- The floor of a welded box between a robot's roll joint and its gripper.
- Datum: the roll axis and the box's rear face; x forward, y up.
- It fits between side plates 308 mm apart. The rear wall stands on it. The front wall's rear face is at x = 435, its lower edge at y = −92.
- A valve block, 110 × 80 mm and 105 mm tall, is screwed down from below at x = 120 and 200, on the middle line, with M8 screws. A swivel of 32 mm radius lies on the roll axis, up to x = 116.
- The gripper works close to the ground, so the underside should rise toward the front.
- The box bends with 2.7 kNm at its rear, with a full load.
- It gets knocked on rubble. 12 a year.

Two heights decide the shape. At the rear, the valve block is 105 mm tall and the swivel reaches 32 mm below the axis. I set the underside at y = −165, which leaves 22 mm of height between them. At the front, it must meet the wall at −92. So the floor runs level for 240 mm, then rises at 20.5° to the front wall.

One bent sheet does this without a weld across the underside, where it would take the knocks. It is laser-cut from S355 and bent once, with a 9 mm inside radius.

Load hardly counts. At the rear, 2.7 kNm over some 260 mm of height puts 10 kN into a section of 308 × 6 mm, or 6 MPa. I choose 6 mm so that it resists dents and welds easily to thicker walls.

Two 9 mm holes take the valve's screws from below. The cut edges are broken on both sides.

CAD program (CadQuery, mm):

```python
"""Wrist belly. The roll axis is at y = 0, and the box's rear face at x = 530."""

from math import atan2, cos, degrees, radians, sin
import cadquery as cq


def turned(point, angle, about=(0, 0)):
    """A point turned by this angle about the origin, then shifted by 'about'."""
    c, s = cos(radians(angle)), sin(radians(angle))
    return about[0] + point[0] * c - point[1] * s, about[1] + point[0] * s + point[1] * c


def heading(a, b):
    return degrees(atan2(b[1] - a[1], b[0] - a[0]))


SKIN = 6
HEAVY = 20
CLEAR = {3: 3.2, 4: 4.5, 6: 6.6, 8: 9, 10: 11, 12: 13.5, 16: 17.5, 20: 22, 24: 26}
EDGE_BREAK = 0.25  # on cut edges that lie open to the hand
CASE_SCREWS = [(-40, 0), (40, 0)]
WRIST_SPAN = (530, 985)
WRIST_WIDTH = 320
WRIST_WALL = SKIN
WRIST_INSIDE = WRIST_WIDTH - 2 * WRIST_WALL
WRIST_FRONT = HEAVY
WRIST_BELLY = [(WRIST_SPAN[0], -165), (770, -165), (WRIST_SPAN[1] - WRIST_FRONT, -92)]
GRIP_VALVE_X = 690


def bend_radius(wall):
    return 1.5 * wall


def inside_line(points, wall):
    """The line that runs one wall to the left of an open polyline."""
    ways = [heading(a, b) for a, b in zip(points, points[1:])]
    halves = [(a, ((b - a + 180) % 360 - 180) / 2) for a, b in zip(ways[:1] + ways, ways + ways[-1:])]
    return [turned((0, wall / cos(radians(half))), way + half, p) for p, (way, half) in zip(points, halves)]


def folded(points, wall, width):
    """A sheet that is bent along these outside corners, always to the left."""
    inside = inside_line(points, wall)
    sheet = (
        cq.Workplane("XY", origin=(0, 0, -width / 2))
        .polyline(points + inside[::-1])
        .close()
        .extrude(width)
    )
    for corners, radius in ((points, bend_radius(wall) + wall), (inside, bend_radius(wall))):
        for x, y in corners[1:-1]:
            sheet = sheet.edges("|Z").edges(cq.selectors.NearestToPointSelector((x, y, 0))).fillet(radius)
    return sheet


def break_bent_edges(sheet, wall):
    """Chamfers both sides of the cut faces of a bent sheet, which are those one wall wide."""
    return (
        sheet.faces("|Z or <X or >X")
        .edges()
        .filter(lambda edge: abs(edge.Length() - wall) > 0.01)
        .chamfer(EDGE_BREAK)
    )


belly = break_bent_edges(folded(WRIST_BELLY, WRIST_WALL, WRIST_INSIDE), WRIST_WALL)

screw_holes = (
    cq.Workplane("XZ", origin=(GRIP_VALVE_X, 0, 0))
    .pushPoints(CASE_SCREWS)
    .circle(CLEAR[8] / 2)
    .extrude(200)
)

result = belly.cut(screw_holes)
```
